Two inductive sensors with M5 × 0.5 barrels watch a piston through the wall of an air cylinder, and this part holds them as one preset unit that can be swapped on site. Taking the midpoint between them on the flat outer wall as datum, the sensors pass through 5.2 mm holes 14.25 mm above and below, and two M3 threads lie 5 mm above and below. The cylinder's air, up to 7 bar, reaches the wall through the sensor holes and must be sealed with a 5 × 1.5 O-ring round each barrel. The pocket leaves 19.75 mm above the datum, 17.5 mm to one side and 31 mm to the other. A cable tie mount also needs an M3 thread here, beside the datum; 1,000 a year.

The air pushes with only about 40 N at each seal, so strength is no issue and 6061-T6 flat bar will do. Milling cuts recesses and threads in one set-up, which keeps the sensors square to the sealing face.

The plate is 7 mm thick. Each sensor hole starts with an 8.6 mm recess, 1.15 mm deep, that squeezes the O-ring by 23% against the wall. Behind it 5.85 mm of fine thread remains, enough to set the sensor's depth and lock it with a nut; sealant stops air leaking along the thread.

The main plate is 30 × 32 mm, too short to surround the recesses, which reach 18.55 mm from the middle. A tongue at each end brings the height to 39 mm and leaves about 1 mm of wall outside them, inside the pocket's limit. Two M3 clearance holes sit between the sensors. An M3 thread on each side, 7.5 mm out, lets the tie mount go on either.

CAD program (CadQuery, mm):

```python
"""Sensor carrier. Its sealing face is up."""

import cadquery as cq

M3 = (3, 0.5, 2.5)
M5_FINE = (5, 0.5, 4.5)
M3_HOLE = 3.4
SENSOR_ZS = (8, 36.5)
CARRIER_TIE_X = 7.5
CARRIER_T, CARRIER_W, CARRIER_H, TONGUE_W, TONGUE_H, CARRIER_R = 7, 30, 32, 12, 39, 3.5
SENSOR_PITCH = SENSOR_ZS[1] - SENSOR_ZS[0]
CARRIER_SCREW_PITCH = 10
SENSOR_RECESS_D = 8.6
SENSOR_RECESS_DEPTH = 1.15
SENSORS = [(0, side * SENSOR_PITCH / 2) for side in (-1, 1)]
CARRIER_SCREWS = [(0, side * CARRIER_SCREW_PITCH / 2) for side in (-1, 1)]
CARRIER_TIES = [(side * CARRIER_TIE_X, 0) for side in (-1, 1)]


def carrier_plan():
    shoulder = TONGUE_W / 2 + (TONGUE_H - CARRIER_H) / 2
    upper_right = [(CARRIER_W / 2, CARRIER_H / 2), (shoulder, CARRIER_H / 2), (TONGUE_W / 2, TONGUE_H / 2)]
    upper = upper_right + [(-x, y) for x, y in reversed(upper_right)]
    lower = [(-x, -y) for x, y in upper]
    return cq.Workplane("XY").polyline(upper + lower).close()


carrier = (
    carrier_plan()
    .extrude(-CARRIER_T)
    .edges("|Z")
    .filter(lambda e: abs(e.Center().x) < CARRIER_W / 2 - 1)
    .fillet(CARRIER_R)
)
carrier = (
    carrier
    .pushPoints(SENSORS)
    .cboreHole(M5_FINE[0], SENSOR_RECESS_D, SENSOR_RECESS_DEPTH)
    .pushPoints(CARRIER_SCREWS)
    .hole(M3_HOLE)
    .pushPoints(CARRIER_TIES)
    .hole(M3[0])
)

result = carrier
```
